A small robot car rests its nose on a free-rolling 7 mm steel ball, and this part takes the ball's upward thrust. The ball's centre lies 5.9 mm below the flat underside of a circuit board. Around it hangs a cup, screwed to the board, whose round bore is 8.6 mm wide for the first 0.9 mm below the board, then about 7.5 mm, narrowing to 7.3 mm at the ball's centre. The ball must turn every way without vertical play, since line sensors beside it depend on its height. Rolling, it carries at most 2 N, the car's whole weight, at up to 0.34 m/s on dusty classroom floors; at rest it takes up to 25 N while a controller is pressed on above. 3,000 are needed a year.

The ball slides in its seat as it rolls, dry and in dust, so I choose acetal, which runs on steel without grease. It is injection moulded.

The seat is a hollow of 3.65 mm radius against the ball's 3.5 mm. The two touch only near the top, close to the vertical axis, so friction has little lever when the ball spins about that axis. When the ball rolls, friction has the full lever of 3.5 mm, the same as the floor's grip: the ball rolls where the floor grips it better than the acetal does, and elsewhere it slides, with less drag than the acetal would give. The top of the hollow lies 2.4 mm below the board, exactly where the ball's top must be: 5.9 − 3.5.

A rim 8.4 mm across and 0.9 mm thick fills the step in the cup's bore, so board and cup trap the seat without a fastener. Below it the body is 7.3 mm across and tapers.

A recess 1.2 mm deep in the back leaves 1.2 mm of material over the ball, which avoids a thick centre that would sink; 25 N puts 25/(π × 4 × 1.2) = 1.7 MPa of shear on it. One side of the rim is cut flat at 3.7 mm from the axis, so the gate's scar does not touch the cup.

CAD program (CadQuery, mm):

```python
"""Caster seat. The ball's thrust seat, shut in between cup and deck."""

from math import sqrt
import cadquery as cq

BOARD_T = 1.6
TYRE_D = 32
MOTOR_H = 10
AXLE_Z = TYRE_D / 2
LOWER_TOP = AXLE_Z - MOTOR_H / 2
LOWER_Z = LOWER_TOP - BOARD_T
BALL_D, BALL_PLAY = 7, 0.15
SEAT_RIM_D, SEAT_RIM_T, SEAT_RECESS_D, SEAT_RECESS_DEEP, SEAT_FLAT = 8.6, 0.9, 4.6, 1.2, 3.7
BALL_DOWN = LOWER_Z - BALL_D / 2

room, land = BALL_D / 2 + BALL_PLAY, 2.6
crown = BALL_D / 2 - BALL_DOWN
foot = crown - room + sqrt(room ** 2 - land ** 2)
seat = (
    cq.Workplane("XZ")
    .polyline([(0, crown), (0, -SEAT_RECESS_DEEP), (SEAT_RECESS_D / 2 - 0.3, -SEAT_RECESS_DEEP), (SEAT_RECESS_D / 2, 0), (SEAT_RIM_D / 2 - 0.1, 0),
               (SEAT_RIM_D / 2 - 0.1, -SEAT_RIM_T), (room, -SEAT_RIM_T), (room - 0.2, foot), (land, foot)])
    .threePointArc((land / 2, crown - room + sqrt(room ** 2 - (land / 2) ** 2)), (0, crown))
    .close()
    .revolve(360, (0, 0), (0, 1))
)
# room for the gate's scar
seat = seat.cut(
    cq.Workplane("XY", origin=(SEAT_FLAT, 0, 0))
    .box(SEAT_RIM_D, SEAT_RIM_D, BALL_D, centered=(False, True, True))
)

result = seat
```
